- Links the two shoulder servos of a small robot: one swings the arm fore and aft, the next lifts it sideways.
- Datum: centre of the first servo's horn face; x outward, y to the rear, z up.
- First horn: 20 mm across, four M2 threads on a 14 mm circle, M3 centre screw.
- Second servo: its axis runs along y through x = 23, z = -12. It has a horn of the same pattern at each end, faces at y = ±18.5.
- The second servo's case turns 0 to 150 degrees outward; its near end sweeps a radius of 14 mm.
- Load: a jammed arm meets the first servo's stall torque, 3.4 N m about x.
- Left and right shoulders, 2,000 pieces a year; no dies.

Stall torque, not the light arm, sizes this fork. The 3.4 N m reaches the two ears, 39 mm apart, as 87 N up on one and down on the other. Acting 22 mm out, each force twists the web between horn and fold with 1.9 N m. On a 23 x 2 mm section that is 3 x 1,918 / (23 x 4) = 63 MPa of shear. In 1.5 mm it would be 111 MPa, just where 5052-H32 yields in shear. So it is 2 mm, laser cut and folded, with a gooseneck punch for the second ear.

The ears slant down and out to the second axis and end in an 11.5 mm radius round the horn. The web's screw heads stay about 6 mm clear of the turning case.

Front and rear halves are alike, so one piece turned round serves both shoulders.

CAD program (build123d, mm):

```python
"""Shoulder fork. The pitch horn lies on x = 0."""

import math
from build123d import *

T = 1.5
THICK = 2.0
M2_CLEAR = 2.2
HORN = 18.5
HORN_CIRCLE = 7
HORN_EYE = 8
HORN_HOLES = [(HORN_CIRCLE, 0), (0, HORN_CIRCLE), (-HORN_CIRCLE, 0), (0, -HORN_CIRCLE)]
ROLL_OUT = 23
ROLL_DOWN = 12
ARM_EAR = 11.5
THROUGH = dict(amount=300, both=True, mode=Mode.SUBTRACT)
PIERCE = dict(amount=THICK, both=True, mode=Mode.SUBTRACT)
TRIM = dict(amount=300, both=True, mode=Mode.INTERSECT)


def side(x=0):
    return Plane.YZ.offset(x)


def front(y=0):
    return Plane.XZ.offset(-y)


def top(z=0):
    return Plane.XY.offset(z)


def ear(x, y, r):
    return x, y, r, "ear"


def outline(plane, *corners):
    """A closed outline: (x, y) is a sharp corner, (x, y, r) a rounded one, and ear(x, y, r) runs round that circle."""
    points, count = [Vector(c[:2]) for c in corners], len(corners)
    turn = math.copysign(1, sum(points[k - 1].cross(points[k]).Z for k in range(count)))

    def toward(k, step):
        """Where the straight line that leaves corner k ends."""
        other = (k + step) % count
        if len(corners[other]) < 4:
            return points[other]
        ray, r = points[k] - points[other], corners[other][2]
        return points[other] + ray.normalized().rotate(Axis.Z, step * turn * math.degrees(math.acos(r / ray.length))) * r

    stations = []
    for k, (p, c) in enumerate(zip(points, corners)):
        if len(c) == 2:
            stations.append([p])
        elif len(c) == 3:
            a, b = (toward(k, -1) - p).normalized(), (toward(k, 1) - p).normalized()
            half = math.radians(a.get_angle(b)) / 2
            stations.append([p + a * c[2] / math.tan(half), p + (a + b).normalized() * c[2] * (1 / math.sin(half) - 1), p + b * c[2] / math.tan(half)])
        else:
            a, b = toward(k - 1, 1), toward((k + 1) % count, -1)
            stations.append([a, p + (b - a).normalized().rotate(Axis.Z, -90 * turn) * c[2], b])
    with BuildSketch() as sketch:
        with BuildLine():
            for before, here in zip(stations[-1:] + stations, stations):
                if (here[0] - before[-1]).length > 1e-6:
                    Line(before[-1], here[0])
                if len(here) == 3:
                    ThreePointArc(*here)
        make_face()
    face = sketch.face()
    return plane * (face if face.normal_at().Z > 0 else -face)


def strip(plane, points, t=T):
    """The section of a folded strip. The points lie on its outer face, the metal inside the first bend."""
    p = [Vector(q) for q in points]
    ways = [(b - a).normalized() for a, b in zip(p, p[1:])]
    turns = [math.copysign(1, a.cross(b).Z) for a, b in zip(ways, ways[1:])]
    inward = [w.rotate(Axis.Z, 90 * turns[0]) for w in ways]
    shifts = [inward[0], *((a + b) / (1 + a.dot(b)) for a, b in zip(inward, inward[1:])), inward[-1]]
    radii = [(2 * t, t) if turn == turns[0] else (t, 2 * t) for turn in turns]
    faces = [[(q.X, q.Y, *([radii[k - 1][n]] if 0 < k < len(p) - 1 else [])) for k, q in enumerate(a + s * t * n for a, s in zip(p, shifts))] for n in (0, 1)]
    return outline(plane, *faces[0], *reversed(faces[1]))


def horn_holes(plane, x=0, y=0, eye=HORN_EYE, d=M2_CLEAR):
    """The servo horn's face: four M2 on a circle of 14, and room for the centre screw."""
    with BuildSketch() as sketch:
        with Locations((x, y)):
            Circle(eye / 2)
            with Locations(*HORN_HOLES):
                Circle(d / 2)
    return plane * sketch.sketch


with BuildPart() as fork:
    extrude(strip(top(), [(40, -HORN - THICK), (0, -HORN - THICK), (0, HORN + THICK), (40, HORN + THICK)], THICK), amount=30, both=True)
    extrude(outline(front(), (-1, ARM_EAR), (15.5, ARM_EAR, 3), ear(ROLL_OUT, -ROLL_DOWN, ARM_EAR), (8.5, -ARM_EAR, 2), (-1, -ARM_EAR)), **TRIM)
    extrude(horn_holes(side()), **PIERCE)
    extrude(horn_holes(front(), ROLL_OUT, -ROLL_DOWN), **THROUGH)

result = fork.part
```
